An encoder rides on the rear end of a motor shaft. Its body must not turn, yet must follow the shaft's small wobble and an axial error of up to 0.25 mm without loading the encoder's bearings.

- Encoder: two pads, 7 mm across with M3 threads, at (±14, 0) from the axis. Their faces are the datum.
- Motor wall: 5.3 mm in front of the datum, with M3 threads at (0, ±27).
- The encoder's shaft, 14 mm across, turns in the middle.
- A gasket limits the space at the wall to 63.6 mm across.
- After fitting, the encoder's zero is set by turning its body by about 3° either way, and then clamped.
- The part must be stiff in rotation, as any twist is a position error.
- Dry and warm. The yearly number is 3,000.

Soft along the shaft and stiff round it: thin strip does both, if its legs stand edge-on to the twist. The part is 0.3 mm stainless spring steel, which bends easily through its thickness, with legs 12 mm wide.

The middle is a flat ring, 36 mm outside and 20 inside, 3 mm clear of the encoder's shaft. It is screwed to the two pads. A quarter turn away, two legs rise 5 mm to feet on the wall. Fixing points at right angles leave the ring free to tilt both ways between them. The feet's corners reach a radius of 31.6 mm, just inside the gasket.

The feet have slots 6 mm long across the radius. An M3 screw moves 1.5 mm each way in them, which is 3.2° at 27 mm.

The blank is laser cut and the four bends formed with an inner radius of 1.2 mm, four times the thickness, to spare the hard strip.

The model, in FreeCAD:

```python
"""Encoder flexure. The ring lies on z = 0, on the encoder's pads; the feet stand FLEX_H higher."""

import math
import FreeCAD as App
import Part
from FreeCAD import Vector

CLEAR = {3: 3.4, 4: 4.5, 5: 5.5}
ENCODER_SCREW_R = 14
FLEX_T, FLEX_R, FLEX_H, FLEX_OD, FLEX_ID, FLEX_W, FLEX_LEG, FLEX_TIP = 0.3, 1.2, 5, 36, 20, 12, 20.5, 31
FLEX_SCREW_R, FLEX_SLOT = 27, 6
ENCODER_HOLES = [(ENCODER_SCREW_R, 0), (-ENCODER_SCREW_R, 0)]
FLEX_HOLES = [(0, FLEX_SCREW_R), (0, -FLEX_SCREW_R)]


def polygon(points, x):
    """A face through the (y, z) points at x; a third number rounds that corner."""
    corners = [Vector(x, p[0], p[1]) for p in points]
    arcs, starts, ends = [], [], []
    for i, p in enumerate(points):
        corner = corners[i]
        if len(p) < 3:
            arcs.append(None)
            starts.append(corner)
            ends.append(corner)
            continue
        radius = p[2]
        back = (corners[i - 1] - corner).normalize()
        ahead = (corners[(i + 1) % len(corners)] - corner).normalize()
        half = back.getAngle(ahead) / 2
        start = corner + back * (radius / math.tan(half))
        end = corner + ahead * (radius / math.tan(half))
        middle = corner + (back + ahead).normalize() * (radius / math.sin(half) - radius)
        arcs.append(Part.Arc(start, middle, end).toShape())
        starts.append(start)
        ends.append(end)
    edges = []
    for i, arc in enumerate(arcs):
        if arc:
            edges.append(arc)
        edges.append(Part.LineSegment(ends[i], starts[(i + 1) % len(starts)]).toShape())
    return Part.Face(Part.Wire(edges))


def slot(x, y, length, width, height):
    """A slot along x, length overall, standing on z = 0."""
    r = width / 2
    c = length / 2 - r
    a, b = Vector(x - c, y - r, 0), Vector(x + c, y - r, 0)
    d, e = Vector(x + c, y + r, 0), Vector(x - c, y + r, 0)
    wire = Part.Wire([
        Part.LineSegment(a, b).toShape(),
        Part.Arc(b, Vector(x + c + r, y, 0), d).toShape(),
        Part.LineSegment(d, e).toShape(),
        Part.Arc(e, Vector(x - c - r, y, 0), a).toShape(),
    ])
    return Part.Face(wire).extrude(Vector(0, 0, height))


outer = FLEX_R + FLEX_T
side = [(FLEX_LEG, 0, outer), (FLEX_LEG, FLEX_H, FLEX_R), (FLEX_TIP, FLEX_H), (FLEX_TIP, FLEX_H + FLEX_T),
        (FLEX_LEG - FLEX_T, FLEX_H + FLEX_T, outer), (FLEX_LEG - FLEX_T, FLEX_T, FLEX_R)]
profile = polygon([*side, *((-p[0], *p[1:]) for p in reversed(side))], -FLEX_W / 2)
strip = profile.extrude(Vector(FLEX_W, 0, 0))

ring = Part.makeCylinder(FLEX_OD / 2, FLEX_T)
ring.rotate(Vector(0, 0, 0), Vector(0, 0, 1), 90)  # puts the seam inside the strip
flexure = strip.fuse(ring).removeSplitter()

height = FLEX_H + FLEX_T
holes = [Part.makeCylinder(FLEX_ID / 2, height)]
holes += [Part.makeCylinder(CLEAR[3] / 2, height, Vector(x, y, 0)) for x, y in ENCODER_HOLES]
holes += [slot(x, y, FLEX_SLOT, CLEAR[3], height) for x, y in FLEX_HOLES]  # slots, to set the encoder's zero
for hole in holes:
    flexure = flexure.cut(hole)

result = flexure
Part.show(result)
```
